In a robot's hollow shoulder drive, this part joins the motor's magnet ring to the reducer's input and turns at up to 5,600 rpm with a peak of about 2 N m, warming by up to 60 K. From the input's end face, which has a 42 mm spigot, a 29 mm bore and six M3 threads on a 35.5 mm circle, it carries a steel magnet ring of 51 mm bore from 2 to 19 mm, a 50 x 65 x 7 ball bearing from 30 to 37 mm and an encoder ring of 50 mm bore from 37 to 42 mm, none of which has a key or thread. A fixed 25 mm cable tube runs through the middle, the reducer alone sets the rotor's axial position, and 400 are built a year.

Everything here is round and must run true, so the hub is turned from C45 and then drilled. Aluminium would grow about 0.035 mm more than the steel magnet ring over 60 K, more than half of the 0.05 mm adhesive gap.

A 2.5 mm deep pilot centres the hub on the input's spigot, and a 4 mm web takes the six screws. Behind the web the hub is bored to 42.5 mm. The M3 heads reach 41 mm across, so they and the key pass, and the rotor loses weight. The wall is still 3.7 mm under the bearing.

The magnet ring is bonded on a 50.95 mm seat against a 54 mm collar. The collar's other side stops 0.5 mm short of the bearing, so the bearing takes no thrust from it; retaining compound holds the inner ring. The web's 29 mm bore clears the cable tube by 2 mm all round.

The part in CadQuery (millimetres):

```python
"""Shoulder rotor hub, drawn with the reducer's output up and the seat of its flange on z = 0.
The input's end face lies at z = -33.5; the distances from it to the magnet ring, bearing and encoder ring run downward."""

import cadquery as cq

LEAD_IN = 0.5
PLAY = 0.03  # of a pilot in its H7 bore
BOND, RETAINED = 0.05, 0.025  # of a bonded seat, and of a bearing that is held by retaining compound

face_z, length, bore = 21, 55.5, 29
input_d, input_circle = 42, 35.5
stack, rotor_bore, bearing_bore = 13, 51, 50

HUB_WEB = 4
MOTOR_BEARING = 7
ENCODER_RING = (3.5, 5)
BEARING_FLOAT = 0.5  # the reducer sets the rotor's height; the far bearing takes none of it

input_z = face_z + 1 - length
stack_z = input_z - 4 - stack
floor_z = stack_z - 11
bearing_z = floor_z - 2 - MOTOR_BEARING

top, end = input_z + 2.5, bearing_z - ENCODER_RING[1]
pilot, cup = (input_d + PLAY) / 2, input_circle / 2 + 3.5
seat, journal, collar = (rotor_bore - BOND) / 2, (bearing_bore - RETAINED) / 2, bearing_bore / 2 + 2
step = bearing_z + MOTOR_BEARING + BEARING_FLOAT

inside = [
    (pilot + LEAD_IN, top),
    (pilot, top - LEAD_IN),
    (pilot, input_z),
    (bore / 2, input_z),
    (bore / 2, input_z - HUB_WEB),
    (cup, input_z - HUB_WEB),
    (cup, end),
]
outside = [
    (seat - LEAD_IN, top),
    (seat, top - LEAD_IN),
    (seat, stack_z - 2),
    (collar, stack_z - 2),
    (collar, step),
    (journal, step),
    (journal, end + LEAD_IN),
    (journal - LEAD_IN, end),
]
hub = cq.Workplane("XZ").polyline(inside + outside[::-1]).close().revolve(360, (0, 0), (0, 1))

input_screws = (
    cq.Workplane("XY", origin=(0, 0, input_z - HUB_WEB))
    .polarArray(input_circle / 2, 0, 360, 6)
    .circle(3.2 / 2)
    .extrude(HUB_WEB)
)

result = hub.cut(input_screws)
```
